This live bracket carries the lower end of a swinging fuse and connects its cable, 50 A, in a dry cubicle. Measure from the centre of its seat on a porcelain post 84 mm across: two M8 bolts sit 25.4 mm to each side, and the bracket must shift 1 mm any way on them. The pivot is 51 mm down and 39 out: a 17 mm sleeve, 58 long, on an M12 bolt, with a 57.5 mm hub swinging on it. A 32 mm contact strip needs an M10 thread 28 up on a seat 15.5 out, and a rest for its tail 9.3 out, 92 to 105 down. At 60 degrees open, two prongs 44 mm across must stop 17.2 out, 28 to 34 below the pivot, under 80 N·m. The cable lug, M12, pulls outward with 200 N at 143 down. Yearly need: 600.

So many seats at different heights suit a casting, and 600 a year suits sand. Aluminium bronze conducts well enough and, sand-cast, yields at 180 MPa or more. The back plate is 6 mm thick, with 1.2 degrees of draft and about 1.5 mm of stock on most machined faces.

Two cheeks, faced 58 mm apart and 5.5 thick at the bolt, clamp the sleeve. Below them, two ribs stop the prongs. The thrust is 80 / 0.031 = 2.6 kN, so a web ties each rib to its cheek. A raised pad takes the contact strip's bolt and is cut back 6 mm behind, clear of the post's rounded shoulder; a ledge takes its tail.

The post holes are 10 mm for M8, which leaves room for the 1 mm shift, and the spot faces round them must leave it too. They are sunk 0.5 mm, so at 17 mm across their rims would catch the bolts' 16 mm washers (bore 8.4) after 0.5 + 0.2 = 0.7 mm. They are 18 mm across, which gives the washers 1 + 0.2 = 1.2 mm. The lug's pull bends the plate hardest through these holes, where 51 mm of width is left, 5.5 thick: 200 x 143 / (51 x 5.5² / 6) = 111 MPa.

The part in CadQuery (millimetres):

```python
"""Hinge support."""

import cadquery as cq
from math import cos, radians, sin, tan

CLEAR_M12 = 12.2
BOLT_CIRCLE = 50.8
DRAFT, STOCK, EDGE_R, ROOT_R, MILL_R, PLATE_T = 1.2, 1.5, 1.5, 3, 8, 6
WASHER_SPOT, WASHER_SEAT = 18, PLATE_T - 0.5  # cast proud and spot-faced, with room for a 16 mm washer to shift 1 mm
TANG_HOLE = 13.5  # ISO 273 medium clearance, for a one-hole cable lug with an M12 or 1/2 in bolt
LUG_SEAT = 28  # on the tang's front, away from the post; cast proud and faced flush
SUPPORT_W, WAIST_W, TANG_W = 73, 55, 39
SHOULDER_Y, NECK_Y, WAIST_Y, TANG_Y, TANG_END, LOWER_HOLE = 7, 22, -92, -112, -163, -143
CHEEK_TOP, CHEEK_END, CHEEK_H = -12, -69, 55
CHEEK_GAP, CHEEK_FACED, CHEEK_SPAN, SPOT_D, SINK_D = 58, 16, 69, 24, 14
PIVOT_Y, PIVOT_H = -51, 39
PAD_W, PAD_FOOT, PAD_TOP, PAD_H, CONTACT_BOLT_Y = 35, 14, 42, 15.5, 28
RIB_GAP, RIB_END, LEDGE_TOP, LEDGE_END = 33, -95, -92, -106
WEB_END, WEB_TOP, WEB_H = -80, -48, 15
ADJUST_D = 10  # wide holes, to centre the fuse in its clip
SLEEVE_D = 17
THROAT_R = SLEEVE_D / 2 + 0.1
MOUTH = 50
PRONG_L = 37
TIP_R = 3.5
OPEN = 60
STOP_H = PIVOT_H - TIP_R - PRONG_L * sin(radians(OPEN - MOUTH)) - (THROAT_R + TIP_R) * cos(radians(OPEN - MOUTH))
CONTACT_SET = 7
CONTACT_BEND = 8
CONTACT_TAIL = 50
LEDGE_H = PAD_H - CONTACT_TAIL * sin(radians(CONTACT_SET)) - CONTACT_BEND * (1 - cos(radians(CONTACT_SET)))


def both_sides(half):
    """An outline from the corners of its right half, listed upward."""
    return half + [(-x, y) for x, y in reversed(half) if x]


def below(height):
    """The space under a height, to trim the underside."""
    return cq.Workplane("XY", origin=(0, 0, height)).rect(2 * SUPPORT_W, -3 * TANG_END).extrude(-CHEEK_H)


def spot_faced(seats, hole_d, spot_d, depth):
    """The cutter for holes down from their seats, with the spot faces cleared above."""
    return seats.circle(hole_d / 2).extrude(-depth).union(seats.circle(spot_d / 2).extrude(depth, combine=False))


def upstand(x0, x1, y0, y1, height, rounds):
    """A drafted cheek or rib of the hinge support, its top corners rounded at y0 and y1."""
    high, slope = STOCK + height, tan(radians(DRAFT))
    side = cq.Sketch().polygon([(y0, -1), (y1, -1), (y1 - high * slope, high), (y0 + high * slope, high), (y0, -1)])
    for y, radius in zip((y0, y1), rounds):
        side = side.reset().vertices(cq.selectors.NearestToPointSelector((y, high, 0))).fillet(radius)
    outer = cq.Plane(origin=(x1, 0, -STOCK), xDir=(0, 1, 0), normal=(cos(radians(DRAFT)), 0, sin(radians(DRAFT))))
    wall = (
        cq.Workplane(outer)
        .placeSketch(side.reset())
        .extrude(x0 - x1 - ROOT_R)
        .faces(">X")
        .edges("not <Z")
        .fillet(EDGE_R)
    )
    inside = (
        cq.Sketch()
        .polygon([(0, PLATE_T), (x0, PLATE_T), (x0 + high * slope, PLATE_T + high), (0, PLATE_T + high), (0, PLATE_T)])
        .vertices(cq.selectors.NearestToPointSelector((x0, PLATE_T, 0)))
        .fillet(ROOT_R)
        .reset()
    )
    return wall.cut(cq.Workplane("XZ").placeSketch(inside).extrude(-TANG_END))


def support_casting():
    casting = (
        upstand(CHEEK_GAP / 2 - STOCK - 1, SUPPORT_W / 2, CHEEK_END, CHEEK_TOP, CHEEK_H, (8, 20))
        .union(upstand(RIB_GAP / 2 - STOCK, WAIST_W / 2, RIB_END, CHEEK_END - 1, STOP_H + STOCK, (8, 8)))  # the open fuse stops on the ribs
        .union(upstand(RIB_GAP / 2 + 2, CHEEK_GAP / 2, WEB_END, WEB_TOP, WEB_H, (ROOT_R, 8)))  # a web ties each rib to its cheek
    )
    casting = casting.union(casting.mirror("YZ"))

    corners = both_sides([(TANG_W / 2, TANG_END), (TANG_W / 2, TANG_Y), (WAIST_W / 2 - 1, WAIST_Y), (WAIST_W / 2 - 1, CHEEK_END - 8),
                          (SUPPORT_W / 2 - 1, CHEEK_END + 12), (SUPPORT_W / 2 - 1, SHOULDER_Y), (PAD_W / 2 - 3, NECK_Y - 1)])
    outline = (
        cq.Sketch()
        .polygon(corners + corners[:1])
        .vertices()
        .filter(lambda v: round(v.Center().y) in (TANG_END, TANG_Y, SHOULDER_Y))
        .fillet(7)
        .reset()
    )
    plate = (
        cq.Workplane("XY", origin=(0, 0, -STOCK))
        .placeSketch(outline)
        .extrude(STOCK + PLATE_T, taper=DRAFT)
        .faces(">Z")
        .edges()
        .fillet(EDGE_R)
    )
    casting = casting.union(plate)

    # A pad carries the lower contact's head, and a ledge its tail.
    for width, y0, y1, height in ((PAD_W, PAD_FOOT, PAD_TOP, PAD_H), (RIB_GAP + 2 * ROOT_R, LEDGE_END, LEDGE_TOP, LEDGE_H)):
        casting = casting.union(
            cq.Workplane("XY", origin=(0, (y0 + y1) / 2, -STOCK))
            .placeSketch(cq.Sketch().rect(width, y1 - y0).vertices().fillet(ROOT_R).reset())
            .extrude(height + 2 * STOCK, taper=DRAFT)
        )
    for x, y, seat in ((-BOLT_CIRCLE / 2, 0, WASHER_SPOT), (BOLT_CIRCLE / 2, 0, WASHER_SPOT), (0, LOWER_HOLE, LUG_SEAT)):
        boss = cq.Solid.makeCone(seat / 2 - 0.7, seat / 2 - 1, STOCK, cq.Vector(x, y, PLATE_T))  # within the plate's rounded edge
        casting = casting.union(cq.Workplane(obj=boss))
    return casting.cut(below(-STOCK))


support = support_casting().cut(below(0))
for width, y0, y1, floor in ((SUPPORT_W, 0, PAD_TOP, PAD_H), (WAIST_W, RIB_END, CHEEK_END - 1, STOP_H), (RIB_GAP, TANG_Y, CHEEK_END, LEDGE_H)):
    support = support.cut(
        cq.Workplane("XY", origin=(0, (y0 + y1) / 2, floor)).box(width, y1 - y0, CHEEK_H, centered=(True, True, False))
    )
support = support.cut(
    cq.Workplane("XY", origin=(0, (CHEEK_TOP + CHEEK_END) / 2, CHEEK_FACED))
    .placeSketch(cq.Sketch().rect(CHEEK_GAP, CHEEK_TOP - CHEEK_END + 2 * MILL_R).vertices().fillet(MILL_R).reset())
    .extrude(CHEEK_H)
)
# the pad stands clear of the insulator's shoulder
support = support.cut(
    cq.Workplane("XY", origin=(0, NECK_Y, 0)).box(SUPPORT_W, PAD_TOP, PLATE_T, centered=(True, False, False))
)
support = support.cut(spot_faced(cq.Workplane("XY", origin=(0, LOWER_HOLE, PLATE_T)), TANG_HOLE, LUG_SEAT, CHEEK_H))
support = support.cut(cq.Workplane("XY", origin=(0, CONTACT_BOLT_Y, 0)).circle(10 / 2).extrude(CHEEK_H))
for side in (-1, 1):
    washer = cq.Workplane("XY", origin=(side * BOLT_CIRCLE / 2, 0, WASHER_SEAT))
    support = support.cut(spot_faced(washer, ADJUST_D, WASHER_SPOT, CHEEK_H))
for side in (-1, 1):
    pivot = cq.Workplane(cq.Plane(origin=(side * CHEEK_SPAN / 2, PIVOT_Y, PIVOT_H), xDir=(0, 1, 0), normal=(side, 0, 0)))
    support = support.cut(spot_faced(pivot, CLEAR_M12, SPOT_D, CHEEK_SPAN / 2))
# clears the fillet under the bolt's head
sink = cq.Solid.makeCone(SINK_D / 2, 0, SINK_D / 2, cq.Vector(CHEEK_SPAN / 2, PIVOT_Y, PIVOT_H), cq.Vector(-1, 0, 0))
support = support.cut(cq.Workplane(obj=sink))

result = support
```
